- Joins a robot joint's driven link to an end plate beyond two orbiting discs.
- Levels from between the discs, minus toward the link. Angles from crank 1, anticlockwise seen from the plate; all repeat every 120°.
- Plate: located and bolted at 12.5.
- Disc openings at 60°: flanks ±35° from an apex at radius 12.5, nose R19, outer radius 65, corners R11. Orbit 1.5 mm.
- Main bearing: bore 130, −11.15 to −26. Seal lip: 160 mm, near −29.5.
- Cranks: radius 42; bearings 35 mm, outer face −25.25, in line with the plate's within 0.018.
- Gears: 57.7 mm, −30.5 to −40.5, round a 33.2 mm pinion.
- Link: face −42, bore 160 H7, O-ring 150 × 1.5. M12 through bolts at radius 52, 70°; 10 mm dowels at 50°; M8 at radius 70, 60° ±7.5° and ±22.5°.
- 1,960 N m, half through the plate; 1,735 N m tilt; 7,840 N thrust.
- 10,000 yearly.

Half the peak torque crosses to the plate: 980 N m / (3 × 0.052 m) = 6.3 kN on each connection. Three solid posts, cast in one piece with the body, carry it. Each follows its disc opening 2 mm inside, which leaves 0.5 mm at the end of the orbit.

Ductile iron in a sand mould gives posts and gear pockets with little left to machine. The pockets are 62 mm wide, 2.15 mm clear of the gear tips. They reach radius 73, so the O-ring groove at 76.5 surrounds them.

Each post takes the M12 hole, a 14 mm dowel and an M6 thread. One M6 stands 2.5° out of step, so the plate fits one way only. That matters because the crank seats are bored through both pieces together to stay in line.

The 160 mm land serves the link's bore and the seal. Its inner edge has a 2 mm radius, so it enters the seal without cutting the lip.

CAD program (FreeCAD, mm):

```python
"""Carrier."""

import FreeCAD as App
import Part
from FreeCAD import Vector
import math

EDGE = 0.3
O_RING_EDGE = 0.2  # of the O-ring grooves, to ISO 3601-2
LEAD_IN = 0.5
SEAT_PRESS = 0.02
RELIEF_W, RELIEF_DEPTH = 1.5, 0.25  # run-out of the grinding wheel at a shoulder
DRILL_POINT = 140
PIN_ZONE = 12.5  # half the length of the posts
CRANK_COUNT, CRANK_R = 3, 42
POST_ANGLE = 180 / CRANK_COUNT
BORE_D = 40
OUTPUT_D, OUTPUT_FACE = 160, -42  # h7, also the seal's land
SPIGOT_LEAD_L, SPIGOT_LEAD_R = 2, 0.8  # into the link's bore
LAND_ENTRY_R = 2  # the land enters the seal from its back, for which DIN 3760 asks R1
FACE_GROOVE_R, FACE_GROOVE_W, FACE_GROOVE_DEPTH = 76.5, 2, 1.1  # for the link's O-ring 150 x 1.5, round all holes and pockets
POST_OUTER_R, POST_APEX_R, POST_FLANK_ANGLE, POST_NOSE_R, POST_CORNER_R = 63, 16, 35, 17, 9
POST_ROOT_R = 1
GEAR_POCKET_D, CENTRE_POCKET_D, POCKET_FLOOR = 62, 60, -29.8
POST_HOLE_R, POST_HOLE_ANGLE = 52, 10  # through hole ahead of the post's middle, dowel behind it
DOWEL_D = 14
DOWEL_PRESS = 0.02
DOWEL_DRILL_D, DOWEL_REAM_DEPTH, DOWEL_HOLE_DEPTH = 13, 23, 25  # in the post
SCREW_D = 6
SCREW_R = 37.5
SCREW_OFFSETS = (-5, -7.5, -5)  # one out of step: the matched plate and carrier fit one way only
SCREW_THREAD_DEPTH, SCREW_DRILL_DEPTH = 17, 20
TAP_DRILL = {6: 5, 8: 6.8}
THROUGH_D = 13
LINK_THREAD_D, LINK_THREAD_R, LINK_THREAD_OFFSETS = 8, 70, (-22.5, -7.5, 7.5, 22.5)
LINK_THREAD_DEPTH, LINK_DRILL_DEPTH = 11, 13.2
LINK_DOWEL_D, LINK_DOWEL_DEPTH = 10, 12  # H7
MAIN_BORE = 130
INNER_BACK = 26
ECCENTRIC_TO = 12
WASHER_T = 1.5
CUP_D = 35
TAPER_W = 11.75
CUP_SEAT_D = CUP_D - 0.03  # P7, since part of the load goes round the cup with the eccentrics
CONE_BACK = ECCENTRIC_TO + WASHER_T
CUP_BACK = CONE_BACK + TAPER_W
BORE_CLIP_T, BORE_CLIP_GROOVE_D = 1.5, 37  # groove diameter to DIN 472 for 35
BORE_CLIP_GROOVE_W = 1.8  # takes the grades from 1.25 to 1.75 that set the crank preload
CRANK_ANGLES = [k * 360 / CRANK_COUNT for k in range(CRANK_COUNT)]
POST_ANGLES = [a + POST_ANGLE for a in CRANK_ANGLES]
ORIGIN, X_AXIS, Z_AXIS = Vector(0, 0, 0), Vector(1, 0, 0), Vector(0, 0, 1)


def polar(radius, angle):
    return Vector(radius * math.cos(math.radians(angle)), radius * math.sin(math.radians(angle)), 0)


def circle_of(radius, count, start=0):
    return [polar(radius, start + k * 360 / count) for k in range(count)]


CRANK_SPOTS = circle_of(CRANK_R, CRANK_COUNT)
THROUGH_SPOTS = circle_of(POST_HOLE_R, CRANK_COUNT, POST_ANGLE + POST_HOLE_ANGLE)
DOWEL_SPOTS = circle_of(POST_HOLE_R, CRANK_COUNT, POST_ANGLE - POST_HOLE_ANGLE)
SCREW_SPOTS = [polar(SCREW_R, a + offset) for a, offset in zip(POST_ANGLES, SCREW_OFFSETS)]
LINK_THREAD_SPOTS = [polar(LINK_THREAD_R, a + offset) for a in POST_ANGLES for offset in LINK_THREAD_OFFSETS]


def chamfered(corners):
    """The points of a closed outline; a corner with a third number is broken by that much."""
    points = []
    for before, corner, after in zip([corners[-1], *corners], corners, [*corners[1:], corners[0]]):
        if len(corner) == 2:
            points.append(corner)
            continue
        r, z, size = corner
        for other in (before, after):
            share = size / math.hypot(other[0] - r, other[1] - z)
            points.append((r + (other[0] - r) * share, z + (other[1] - z) * share))
    return points


def section(*corners):
    """Half section (radius, level) of a round piece."""
    points = [Vector(r, 0, z) for r, z in chamfered(corners)]
    return Part.Face(Part.makePolygon(points + [points[0]]))


def hole_tool(*steps, mouth, far_mouth=0, pointed=False):
    """The room of a hole down from z = 0: steps of (diameter, depth), chamfered mouths, a drill's point."""
    corners, top = [(0, 0), (steps[0][0] / 2 + mouth, 0)], mouth
    for diameter, depth in steps:
        corners += [(diameter / 2, -top), (diameter / 2, -depth)]
        top = depth
    radius = steps[-1][0] / 2
    if far_mouth:
        corners[-1:] = [(radius, far_mouth - top), (radius + far_mouth, -top)]
    tip = -top - pointed * radius / math.tan(math.radians(DRILL_POINT / 2))
    return section(*corners, (0, tip)).revolve(ORIGIN, Z_AXIS, 360)


def on_face(tool, spots, level, rear=False):
    if rear:
        tool = tool.rotated(ORIGIN, X_AXIS, 180)
    return [tool.translated(spot + Vector(0, 0, level)) for spot in spots]


def at_level(edges, level):
    return [e for e in edges if abs(e.CenterOfMass.z - level) < 1e-6]


def post_outline():
    """Rounded triangle of a carrier post on +x."""
    flank = math.radians(POST_FLANK_ANGLE)
    nose_tip = Vector(POST_APEX_R + POST_NOSE_R / math.sin(flank) - POST_NOSE_R, 0, 0)
    nose_end = Vector(POST_APEX_R, 0, 0) + polar(POST_NOSE_R / math.tan(flank), POST_FLANK_ANGLE)
    # Centre of the corner's arc, which touches the flank and the outer arc
    start = POST_APEX_R + POST_CORNER_R / math.sin(flank)
    reach = math.sqrt((POST_OUTER_R - POST_CORNER_R) ** 2 - (start * math.sin(flank)) ** 2) - start * math.cos(flank)
    centre = Vector(start, 0, 0) + polar(reach, POST_FLANK_ANGLE)
    flank_normal = POST_FLANK_ANGLE + 90
    outward = math.degrees(math.atan2(centre.y, centre.x))
    flank_end = centre + polar(POST_CORNER_R, flank_normal)
    corner_mid = centre + polar(POST_CORNER_R, (flank_normal + outward) / 2)
    outer_end = polar(POST_OUTER_R, outward)
    nose_end_2, flank_end_2, corner_mid_2, outer_end_2 = [
        Vector(p.x, -p.y, 0) for p in (nose_end, flank_end, corner_mid, outer_end)]
    curves = [
        Part.Arc(nose_end_2, nose_tip, nose_end),
        Part.LineSegment(nose_end, flank_end),
        Part.Arc(flank_end, corner_mid, outer_end),
        Part.Arc(outer_end, Vector(POST_OUTER_R, 0, 0), outer_end_2),
        Part.Arc(outer_end_2, corner_mid_2, flank_end_2),
        Part.LineSegment(flank_end_2, nose_end_2),
    ]
    return Part.Face(Part.Wire([c.toShape() for c in curves]))


def cup_seat(outer_face):
    """The room of a crank bearing and its circlip, which bears on the groove's outer wall."""
    wall = outer_face - CUP_BACK - BORE_CLIP_T
    return hole_tool((CUP_SEAT_D, wall), (BORE_CLIP_GROOVE_D, wall + BORE_CLIP_GROOVE_W), (CUP_SEAT_D, outer_face - PIN_ZONE),
                     mouth=LEAD_IN, far_mouth=LEAD_IN)


seat_r, output_r = (MAIN_BORE + SEAT_PRESS) / 2, OUTPUT_D / 2
relief_r = MAIN_BORE / 2 - RELIEF_DEPTH
carrier = section(
    (BORE_D / 2, -PIN_ZONE), (seat_r, -PIN_ZONE, LEAD_IN),
    # Relief of the bearing seat
    (seat_r, -INNER_BACK + RELIEF_W), (relief_r, -INNER_BACK + RELIEF_W), (relief_r, -INNER_BACK),
    (output_r, -INNER_BACK),
    (output_r, OUTPUT_FACE + SPIGOT_LEAD_L), (output_r - SPIGOT_LEAD_R, OUTPUT_FACE), (CENTRE_POCKET_D / 2, OUTPUT_FACE, LEAD_IN),
    (CENTRE_POCKET_D / 2, POCKET_FLOOR), (BORE_D / 2, POCKET_FLOOR, LEAD_IN)).revolve(ORIGIN, Z_AXIS, 360)
land_entry = max(at_level(carrier.Edges, -INNER_BACK), key=lambda e: e.Length)
carrier = carrier.makeFillet(LAND_ENTRY_R, [land_entry])

# Three posts reach through the discs to the end plate
post = post_outline().extrude(Vector(0, 0, 2 * PIN_ZONE)).translated(Vector(0, 0, -PIN_ZONE))
carrier = carrier.multiFuse([post.rotated(ORIGIN, Z_AXIS, a) for a in POST_ANGLES]).removeSplitter()
carrier = carrier.makeFillet(POST_ROOT_R, [e for e in at_level(carrier.Edges, -PIN_ZONE) if not e.isClosed()])
carrier = carrier.makeChamfer(LEAD_IN, at_level(carrier.Edges, PIN_ZONE))

# Pockets of the spur gears, and the crank bearing seats under them
gear_pocket = hole_tool((GEAR_POCKET_D, POCKET_FLOOR - OUTPUT_FACE), mouth=LEAD_IN)
carrier = carrier.cut(on_face(gear_pocket, CRANK_SPOTS, OUTPUT_FACE, rear=True)).removeSplitter()
carrier = carrier.cut(on_face(cup_seat(-POCKET_FLOOR), CRANK_SPOTS, POCKET_FLOOR, rear=True))

# Holes in the posts
through_hole = hole_tool((THROUGH_D, PIN_ZONE - OUTPUT_FACE), mouth=EDGE, far_mouth=EDGE)
carrier = carrier.cut(on_face(through_hole, THROUGH_SPOTS, PIN_ZONE))
dowel_hole = hole_tool((DOWEL_D - DOWEL_PRESS, DOWEL_REAM_DEPTH), (DOWEL_DRILL_D, DOWEL_HOLE_DEPTH), mouth=LEAD_IN, pointed=True)
carrier = carrier.cut(on_face(dowel_hole, DOWEL_SPOTS, PIN_ZONE))
screw_hole = hole_tool((SCREW_D, SCREW_THREAD_DEPTH), (TAP_DRILL[SCREW_D], SCREW_DRILL_DEPTH), mouth=EDGE, pointed=True)
carrier = carrier.cut(on_face(screw_hole, SCREW_SPOTS, PIN_ZONE))

# O-ring groove of the output face
groove_inner, groove_outer = FACE_GROOVE_R - FACE_GROOVE_W / 2, FACE_GROOVE_R + FACE_GROOVE_W / 2
groove = section(
    (groove_inner - O_RING_EDGE, OUTPUT_FACE), (groove_outer + O_RING_EDGE, OUTPUT_FACE),
    (groove_outer, OUTPUT_FACE + O_RING_EDGE), (groove_outer, OUTPUT_FACE + FACE_GROOVE_DEPTH),
    (groove_inner, OUTPUT_FACE + FACE_GROOVE_DEPTH), (groove_inner, OUTPUT_FACE + O_RING_EDGE)).revolve(ORIGIN, Z_AXIS, 360)
carrier = carrier.cut(groove)

# Threads and dowel holes for the driven link
link_thread = hole_tool((LINK_THREAD_D, LINK_THREAD_DEPTH), (TAP_DRILL[LINK_THREAD_D], LINK_DRILL_DEPTH), mouth=EDGE, pointed=True)
carrier = carrier.cut(on_face(link_thread, LINK_THREAD_SPOTS, OUTPUT_FACE, rear=True))
link_dowel_hole = hole_tool((LINK_DOWEL_D, LINK_DOWEL_DEPTH), mouth=LEAD_IN, pointed=True)
carrier = carrier.cut(on_face(link_dowel_hole, DOWEL_SPOTS, OUTPUT_FACE, rear=True))

result = carrier.removeSplitter()
Part.show(result)
```
